In a robot's forearm three shafts run one inside the other. The outermost takes a motor's torque from the elbow to the wrist's reducer. This is its long middle piece.

- A splined end of case-hardening steel, 60 mm over the teeth and 80 mm long, is joined to each end. The gap between the two is 769 mm.
- The next shaft inside is 38.1 mm thick and turns at another speed.
- The forearm's bore is 144 mm.
- Torque up to 126 N m, either way; speed up to 1,400 rpm.
- The ends' shanks can be turned to suit your choice.
- Dry inside the forearm. 400 a year.

Torque hardly matters here; room and whirling do. I choose drawn tube of 60.325 mm with a 6.35 mm wall. Its 47.6 mm bore clears the inner shaft by 4.8 mm all round, and its outside is close to the splines' 60 mm, so the ends need no large step.

The shear stress is 126,000 × 30.2 / 795,000 = 5 MPa. Over the whole length of about 0.9 m the tube's first whirling speed is above 10,000 rpm, against 1,400 in use.

The steel is S355, because the splined ends are butt-welded on and it welds readily. Hardness is needed only at the teeth, which belong to the ends. So this piece is just a tube sawn square to 769 mm, with no other cuts. The shaft is straightened after welding.

The part in CadQuery (millimetres):

```python
"""Outer shaft."""

import cadquery as cq

FOREARM = 1250

CASING_FACE = -10
NOSE_WALL = (856, 872)  # it shuts J4's grease off from the forearm's tube
SHAFTS = {"J4": 60.325, "J5": 38.1, "J6": 19.05}
TUBE_WALL = 6.35
END_PLAY = 1.5
SPLINE_LENGTHS = {"J4": 32, "J5": 30, "J6": 22}
SPLINE_END = 80
SHAFT_MOUTHS = {"J4": (CASING_FACE, NOSE_WALL[0] + 2), "J5": (-75, FOREARM - 185), "J6": (-114, FOREARM - 148)}  # where each enters its two hubs


def shaft_tips(name):
    (rear, front), reach = SHAFT_MOUTHS[name], SPLINE_LENGTHS[name] - END_PLAY
    return rear - reach, front + reach


def shaft_span(name):
    return shaft_tips(name)[0] + SPLINE_END, shaft_tips(name)[1] - SPLINE_END


def shaft_bore(name):
    return 0 if name == "J6" else SHAFTS[name] - 2 * TUBE_WALL


name = "J4"

z0, z1 = shaft_span(name)
shaft = (
    cq.Workplane("XY", origin=(0, 0, z0))
    .circle(SHAFTS[name] / 2)
    .circle(shaft_bore(name) / 2)
    .extrude(z1 - z0)
)

result = shaft
```
